Inside a forklift's inner mast stage a lift cylinder stands on a seat plate. Above it a clamp plate holds the cylinder and the end of the lifting chain. A pair of these parts, one each side of the cylinder, ties the two plates together.

Datum: the seat's top, at the front face of the mast's cross ties. The clamp's underside is 859 mm higher, and a cross tie backs the top 110 mm. The cylinder is 75 mm in diameter, its axis 40 mm in front of the datum face. The chain pulls the clamp up 120 mm in front of it. Hoses and leads leave you 60 mm each side of the axis and 80 mm forward.

At the relief valve's setting the cylinder presses down with 59 kN and the chain pulls up with 30 kN. Make 600 a year.

The seat is pushed down while the clamp is pulled up, so a straight strap between them lets much of the force close on itself instead of bending the mast's ties.

Each strap is S355 plate, laser-cut to 859 × 70 mm, 10 mm thick. The pair stands with inner faces 84 mm apart, which leaves 4.5 mm beside the cylinder, and the outer faces are 52 mm from its axis.

At worst the pair holds the whole seat: 59 kN on 1,400 mm² is 42 MPa. The chain acts 85 mm in front of the strap's middle. If the straps took that moment alone, each would bend at 154 MPa. The sum, 196 MPa, is 55% of the yield, and it explains why the 70 mm lies front to back.

The back edge rests on the cross tie and is welded there and at both ends.

The part in build123d (millimetres):

```python
"""Free lift spine, drawn flat: x runs back to the cross ties' front face, y up, z through the thickness. The brief's datum lies at x = 1255, y = 640."""

import math
from functools import cache
from build123d import *

MAST_Y = 1245
STAGE_Y = 5
RAIL_Z = {"Outer": (80, 3840), "Middle": (90, 3850), "Inner": (100, 3930)}
RAIL_Y = {stage: MAST_Y + k * STAGE_Y for k, stage in enumerate(RAIL_Z)}
SEAT_T = 25
FREE_SEAT_Z = 640
SPINE = (52, 10, 70)
INNER_TIE_Z, INNER_TIE = (185, 505, 1389, 1984, 3820), (110, 15)
Z = Vector(0, 0, 1)


def outline(corners, inset=0):
    """A face from corners (x, y) or (x, y, radius), counter-clockwise, drawn in by inset."""
    points, ends = [Vector(c[0], c[1]) for c in corners], []
    for k, corner in enumerate(corners):
        a, b = (points[k] - points[k - 1]).normalized(), (points[(k + 1) % len(points)] - points[k]).normalized()
        turn = math.atan2(a.cross(b).Z, a.dot(b))
        middle = (Z.cross(a) + Z.cross(b)).normalized()
        point = points[k] + middle * (inset / math.cos(turn / 2))
        r = corner[2] - inset * math.copysign(1, turn) if len(corner) > 2 else 0
        back = r * abs(math.tan(turn / 2))
        ends.append((point - a * back, point + middle * math.copysign(r / math.cos(turn / 2) - r, turn), point + b * back, r))
    edges = []
    for k, (start, middle, end, r) in enumerate(ends):
        edges += [Edge.make_line(ends[k - 1][2], start)] + ([Edge.make_three_point_arc(start, middle, end)] if r else [])
    return Face(Wire(edges))


def oblong(x0, x1, y0, y1, r=0, inset=0):
    return outline([(x, y, r) if r else (x, y) for x, y in ((x0, y0), (x1, y0), (x1, y1), (x0, y1))], inset)


CLAMP_Z = INNER_TIE_Z[2] + INNER_TIE[0] + SEAT_T


@cache
def make_free_lift_spine():
    with BuildPart() as p:  # it hangs the ram's seat from the chain's anchor
        extrude(oblong(RAIL_Y["Inner"] - SPINE[2], RAIL_Y["Inner"], FREE_SEAT_Z, CLAMP_Z - SEAT_T), SPINE[1])
    return p.part


result = make_free_lift_spine()
```
